Hold down a small sealed battery in a box that swings from a crane and gets knocked. It weighs 0.57 kg; hold it against five times its weight, 28 N, in any direction.

The battery lies on its side on the box's floor: 97 mm long, 52 mm wide and 43 mm high. Take the centre of its footprint as datum. M4 threads wait in the floor 62 mm either side of it, along the battery's length. The terminals stick out of one long side, 38 mm from the middle, and must stay clear. Other equipment begins 73 mm from the datum lengthwise.

It must be possible to change the battery from above with one hex key. We build 300 a year.

The floor holds the battery from below, so five directions are left. One cross-shaped blank covers them all: a strap over the top, two long legs down the ends and two short tabs over the sides. It is cut by laser from 1.5 mm DC01, bent six times and zinc plated.

The legs stop the battery lengthwise and the tabs stop it sideways, with 0.5 mm of play at each face so that it drops in easily. The top rests on the battery. Each leg turns outward into a foot with a 4.5 mm hole over the floor's thread. The feet end 70 mm from the middle, short of the other equipment.

All arms of the cross are 25 mm wide. The tabs therefore end 12.5 mm from the middle, far from the terminals at 38 mm. Two screws from above release the strap. At 28 N, strength doesn't matter; the thickness is only there to keep the bent shape.

The part in CadQuery (millimetres):

```python
"""Battery strap."""

import cadquery as cq

M4_CLEAR = 4.5
SHEET = 1.5
BATTERY = (97, 52, 43)
STRAP_W, STRAP_FOOT, STRAP_TAB, STRAP_SCREW, STRAP_PLAY = 25, 20, 12, 62, 1

STRAP_LEG_X, STRAP_TAB_Y = [(size + STRAP_PLAY + SHEET) / 2 for size in BATTERY[:2]]

leg, tab, half, top = STRAP_LEG_X, STRAP_TAB_Y, SHEET / 2, BATTERY[2] + SHEET / 2

# Strap over the battery, with a foot on each side
strap = (
    cq.Workplane("XZ")
    .polyline([
        (-leg - STRAP_FOOT, 0),
        (-leg + half, 0),
        (-leg + half, top - half),
        (leg - half, top - half),
        (leg - half, 0),
        (leg + STRAP_FOOT, 0),
        (leg + STRAP_FOOT, SHEET),
        (leg + half, SHEET),
        (leg + half, top + half),
        (-leg - half, top + half),
        (-leg - half, SHEET),
        (-leg - STRAP_FOOT, SHEET),
    ])
    .close()
    .extrude(STRAP_W / 2, both=True)
    # inside, then outside of the bends
    .edges("|Y and (not (>Z or <Z))")
    .filter(lambda e: abs(e.Center().x) < leg + SHEET)
    .fillet(SHEET)
    .edges("|Y and (>Z or <Z)")
    .filter(lambda e: abs(e.Center().x) < leg + SHEET)
    .fillet(2 * SHEET)
)

# Cross piece with a tab down each side of the battery
tabs = (
    cq.Workplane("YZ")
    .polyline([
        (-tab - half, top - STRAP_TAB),
        (-tab + half, top - STRAP_TAB),
        (-tab + half, top - half),
        (tab - half, top - half),
        (tab - half, top - STRAP_TAB),
        (tab + half, top - STRAP_TAB),
        (tab + half, top + half),
        (-tab - half, top + half),
    ])
    .close()
    .extrude(STRAP_W / 2, both=True)
    .edges("|X and (not (>Z or <Z))")
    .fillet(SHEET)
    .edges("|X and >Z")
    .fillet(2 * SHEET)
)

# Screw holes through the feet
result = (
    strap.union(tabs)
    .copyWorkplane(cq.Workplane("XY", origin=(0, 0, SHEET)))
    .pushPoints([(-STRAP_SCREW, 0), (STRAP_SCREW, 0)])
    .hole(M4_CLEAR)
)
```
